We need a guard that keeps fingers away from a tipping stop lever on the robot's base. The lever moves in the gap between two cast lugs.

Measure from the machined bolt seats on the base's foot, which lie 2 mm below its cast top face, and from the middle plane between the lugs. The lugs' front faces lie in one plane that leans back 2°. The gap is 167 mm wide at the foot, 177 mm at a height of 120 mm and 272 mm at the lugs' top. The lugs' outer edges are 162 mm from the middle at the foot and 152 mm at a height of 176 mm. Stay inside them, because forklift forks pass close by. Each lug has an M6 thread, 16 mm deep, 122 mm from the middle and 148 mm up the slope. The lever's pin head stays about 10 mm behind the lug faces. Upright, the lever reaches 258 mm high. Its upper end must stay free, because a dog on the turning column strikes it there. It tips against buffers on the lugs, which reach 189 mm high.

Someone may lean on the guard with 150 N. It gets dusty and is hosed down. 400 a year.

Both lug faces lie in one plane, so a flat plate is enough and nothing has to be bent. I cut it by laser from 3 mm S235, deburr it and powder-coat it.

It is 164 mm tall. It tapers from 316 mm at the bottom to 276 mm at the top, which keeps it inside the lugs' edges all the way up. With its lower edge 4 mm above the bolt seats, and so 2 mm clear of the cast foot, the two 6.6 mm holes sit 144 mm up the plate and 244 mm apart. Two M6 screws hold it, and lower down it rests on the lugs.

A 150 N push midway between the screws bends it with 150 x 244 / 4 = 9.2 N m. The screws sit near the top edge, so I count on only half the height there. The section modulus is 82 x 3² / 6 = 123 mm³, so the stress is 74 MPa, against a yield of 235 MPa. It gives about 1.2 mm, far less than the 10 mm to the pin. The corners are rounded to 10 mm, because hands and hoses brush past.

This plate alone doesn't keep fingers away: it guards only the front of the gap. It ends 168 mm up, so the upright lever stands 90 mm above it and the buffers 21 mm, and a hand can reach over it to where they meet. A taller plate would still leave the top and the sides open, as the dog needs them. So the robot must also stand behind a fence whose interlocked gate stops it, and its drives must be locked off before anyone reaches in here. I ask the cell's designer for all three: a fence at least 2 m high that stands clear of the arm's 3.2 m reach plus gripper and bag, an interlock on its gate, and a main switch for the drives that takes a padlock. The robot mustn't run until they are in place.

The part in FreeCAD (millimetres):

```python
"""Stop cover, drawn lying flat.

X runs across the lugs from their middle plane, Y up their slope from the plate's lower edge, which lies 4 mm above the bolt seats,
and Z outward from the lug faces.
"""

import FreeCAD as App
import Part
from FreeCAD import Vector

UP = Vector(0, 0, 1)
CLEARANCE = {3: 3.4, 4: 4.5, 5: 5.5, 6: 6.6, 8: 9, 10: 11, 12: 13.5, 16: 17.5, 20: 22, 24: 26}

STOP_COVER_W, STOP_COVER_H, STOP_COVER_T, STOP_COVER_SCREWS = (316, 276), 164, 3, [(-122, 144), (122, 144)]


def outline_of(corners):
    """A polygon."""
    points = [Vector(x, y, 0) for x, y in corners]
    return Part.Face(Part.makePolygon(points + points[:1]))


def stop_cover_outline():
    low, high = (width / 2 for width in STOP_COVER_W)
    return outline_of([(-low, 0), (low, 0), (high, STOP_COVER_H), (-high, STOP_COVER_H)])


outline = stop_cover_outline()
thickness = STOP_COVER_T

part = outline.extrude(UP * thickness)
corner_edges = [e for e in part.Edges if e.BoundBox.ZLength > thickness / 2]
part = part.makeFillet(10, corner_edges)

holes = [Part.makeCylinder(CLEARANCE[6] / 2, thickness + 2, Vector(x, y, -1)) for x, y in STOP_COVER_SCREWS]
part = part.cut(holes)

result = part
Part.show(result)
```
